A 200 W motor lies across a robot's upper arm and drives the elbow by belt. Design the piece that holds it. Datum: motor axis, x forward, y toward the elbow, heights from the arm's seat.
- Motor: 60 mm square, its face level with the seat. 50 mm pilot, 2.5 mm high; four M5 screws on a 70 mm circle at 45°, coming from the motor's side.
- Arm: a 62 × 64 mm opening for the motor; blind M4 threads at (-12, 42), (12, 44) and (39, 12).
- Driven pulley: at (42, 155). The belt needs nearly 3 mm of adjustment and pulls with up to 90 N.
- The motor's own pulley begins 9 mm above the seat.
- Indoors, under a cover; 1,000 a year.

The motor's screws come from behind, so the piece itself must be their nut. In steel 5 mm thick an M5 has six turns, enough to hold the motor, and 4 mm remains below the pulley. Aluminium would want more thickness for the same threads.

So it is a flat plate of S235, laser cut, tapped, tumbled and zinc-plated. Its outline follows the motor's 60 mm square and grows only toward the arm's three threads, with 7.5 mm of radius round each.

The three slots are 4.5 mm wide with 3 mm of travel along the arm. The belt runs almost the same way, so that changes its centre distance by 3 × 155 / 160 = 2.9 mm. A 50.4 mm hole takes the motor's pilot.

The part in CadQuery (millimetres):

```python
"""J3 motor plate.

The origin lies on the motor's axis, at the arm's seat: x forward, y away from the elbow (against the brief's y), z out from the seat.
"""

import math
import cadquery as cq

SLIDE = 3  # belt take-up in a motor plate's slots
CLEAR = 4.5  # for M4
PILOT = 50
PCD = 70
M = 5  # the motor's screws: in steel the plate is as thick as their thread
BOLTS = 4
J3_SLOTS = [(39, -12), (12, -44), (-12, -42)]  # from the motor
J3_MOTOR_PLATE = [(25, 25, 5), (-25, 25, 5), (-25, -25, 5), *[(x, y, 7.5) for x, y in reversed(J3_SLOTS)]]


def arcs(corners):
    """Start, middle and end of the arc at each corner of an outline."""
    normals = [math.atan2(b[1] - a[1], b[0] - a[0]) - math.acos((a[2] - b[2]) / math.dist(a[:2], b[:2]))
               for a, b in zip(corners, [*corners[1:], corners[0]])]
    found = []
    for k, (x, y, r) in enumerate(corners):
        start = normals[k - 1]
        turn = (normals[k] - start) % math.tau
        found.append([(x + r * math.cos(start + f * turn), y + r * math.sin(start + f * turn)) for f in (0, 0.5, 1)])
    return found


def outline(corners):
    (start, middle, end), *bends = arcs(corners)
    sketch = cq.Workplane("XY").moveTo(*start).threePointArc(middle, end)
    for start, middle, end in bends:
        sketch = sketch.lineTo(*start).threePointArc(middle, end)
    return sketch.close()


result = (
    outline(J3_MOTOR_PLATE)
    .extrude(M)
    .faces(">Z")
    .workplane(origin=(0, 0, 0))
    .hole(PILOT + 0.4)
    .polarArray(PCD / 2, 45, 360, BOLTS)
    .hole(M)
    .pushPoints(J3_SLOTS)
    .slot2D(SLIDE + CLEAR, CLEAR, 90)
    .cutThruAll()
)
```
